Design the insulator that carries a robot's two charging contacts on a steel door. The datum is the middle of its back face, x along the vehicle, y up.

- Contacts: two copper bars, 118 x 20 x 3 mm, centred at y = 19 and -19. Each has a 20 mm wide leg that goes back through the door, its outer face at x = 59 on the upper bar and x = -59 on the lower.
- M3 x 10 countersunk screws hold the upper bar at x = -45, -18, 9 and 36. The lower bar is the same, turned half round.
- The contact faces lie 12.5 mm in front of the datum, and the charger's shoes must touch nothing but copper.
- Shoes press with 40 N each; 48 V, 50 A.
- Door: two M4 screws at x = ±45, y = 0. A 3 mm acetal shim, open only for the legs and these screws, lies between the door and the datum face.
- Oil and coolant may run down it. 40 a year.

Acetal insulates, takes up little water and holds a thread well enough for 40 N. At this volume it is milled from plate in two set-ups, as a mould would never pay.

The block is 200 x 88 x 12 mm. Pockets 2.5 mm deep hold the bars, which therefore stand 0.5 mm proud for the shoes. The 9.5 mm left under each pocket gives the M3 screws 7 mm of thread. Two slots, 11 x 21 mm, let the legs through.

The bars are 18 mm apart. Since dirty liquid could bridge them, a groove 3 mm wide and 2 mm deep runs between them and adds 4 mm to the path along the surface, except at the two M4 screws. Their steel heads, joined to the door, leave only 5.5 mm to each bar, where 48 V asks for about 2 mm in dirt. The M4 heads sink into 5 mm deep counterbores on the same line, 1 mm below the face, where no shoe can touch them.

CAD program (CadQuery, mm):

```python
"""Charging block."""

import cadquery as cq

CLEAR = {3: 3.4, 4: 4.5, 5: 5.5, 6: 6.6, 8: 9, 10: 11, 12: 13.5}  # ISO 273 medium
CHARGER_L = 200
CHARGER_H = 88
CHARGER_T = 12
BAR_L = 118
BAR_W = 20
BAR_OFFSET = 19
BAR_SUNK = 2.5
BAR_SCREWS, CHARGER_SCREWS = (-45, -18, 9, 36), [(-45, 0), (45, 0)]

BAR_SLOT_X = BAR_L / 2 - 2
BAR_SLOTS = [(BAR_SLOT_X, BAR_OFFSET), (-BAR_SLOT_X, -BAR_OFFSET)]
BAR_POCKET, BAR_SLOT, CHARGER_GROOVE = (BAR_L + 7, BAR_W + 1, 3.5), (11, BAR_W + 1, 3.5), (3, 2)


def rounded_blocks(size, points, z, height):
    """Upright blocks with rounded corners, standing on z at the points."""
    length, width, radius = size
    return (
        cq.Workplane("XY", origin=(0, 0, z))
        .pushPoints(points)
        .rect(length, width)
        .extrude(height)
        .edges("|Z")
        .fillet(radius)
    )


insulator = (
    cq.Workplane("XY")
    .box(CHARGER_L, CHARGER_H, CHARGER_T, centered=(True, True, False))
    .edges("|Z")
    .fillet(3)
    .faces(">Z")
    .workplane(origin=(0, 0, 0))
    .pushPoints([(s * x, s * BAR_OFFSET) for s in (1, -1) for x in BAR_SCREWS])
    .hole(3)
    .pushPoints(CHARGER_SCREWS)
    .cboreHole(CLEAR[4], 8, 5)
)

bar_slots = rounded_blocks(BAR_SLOT, BAR_SLOTS, 0, CHARGER_T)
bar_pockets = rounded_blocks(
    BAR_POCKET, [(0, BAR_OFFSET), (0, -BAR_OFFSET)], CHARGER_T - BAR_SUNK, BAR_SUNK
)
# creepage groove
groove = cq.Workplane("XY", origin=(0, 0, CHARGER_T - CHARGER_GROOVE[1])).box(
    2 * CHARGER_L, *CHARGER_GROOVE, centered=(True, True, False)
)

result = insulator.cut(bar_slots).cut(bar_pockets).cut(groove)
```
